- Identifies a pneumatic gripper on a press line: type and pressure range, readable for the gripper's life.
- Place: the front of an anodised aluminium tube, 45.5 mm high. Datum: the tube's lower end and the front's centre line.
- Sensors slide in slots 10.5 mm to either side of that line. Their widest openings are 6.35 mm across and must stay free, which leaves 14.6 mm between them.
- The surface there is flat and lies 1.75 mm behind the tube's corner ribs.
- Splashes of drawing oil, wiping with rags, -10 to 60 °C.
- Quantity: 3,000 a year.

Paper would soak up oil, so the label is self-adhesive polyester film, 0.1 mm thick. It lies well behind the corner ribs, where a passing part won't scrape it.

It is 8 mm wide and 24 mm long, set upright. Of the 14.6 mm between the slot openings, that leaves 3.3 mm on each side, so a label stuck on slightly askew still doesn't hinder a sensor. The length fits easily on the 45.5 mm tube.

The corners have a 1 mm radius, because a sharp corner is the first to lift when wiped. A steel-rule die cuts the outline and costs little at this volume.

Blank film would identify nothing, so the type and "0.25-0.6 MPa" are printed along its length, black on white, in two lines of letters 2 mm high. Bare ink would wear off under oil and rags, so a clear polyester laminate, 0.025 mm thick, covers the whole film. At 0.125 mm in all, the label still lies well behind the ribs.

CAD program (FreeCAD, mm):

```python
"""Label. Origin in the middle of its adhesive face, on the front's centre line and 21.5 mm above the tube's lower end; y up, z away from the tube."""

import FreeCAD as App
import Part
from FreeCAD import Vector

LABEL_W, LABEL_L, LABEL_T, LABEL_R = 8, 24, 0.125, 1  # thickness: 0.1 of film, printed with type and pressure range, and 0.025 of clear laminate

label = Part.makeBox(LABEL_W, LABEL_L, LABEL_T, Vector(-LABEL_W / 2, -LABEL_L / 2, 0))
corners = [e for e in label.Edges if abs(e.CenterOfMass.z - LABEL_T / 2) < 1e-6]
label = label.makeFillet(LABEL_R, corners)

result = label
Part.show(result)
```
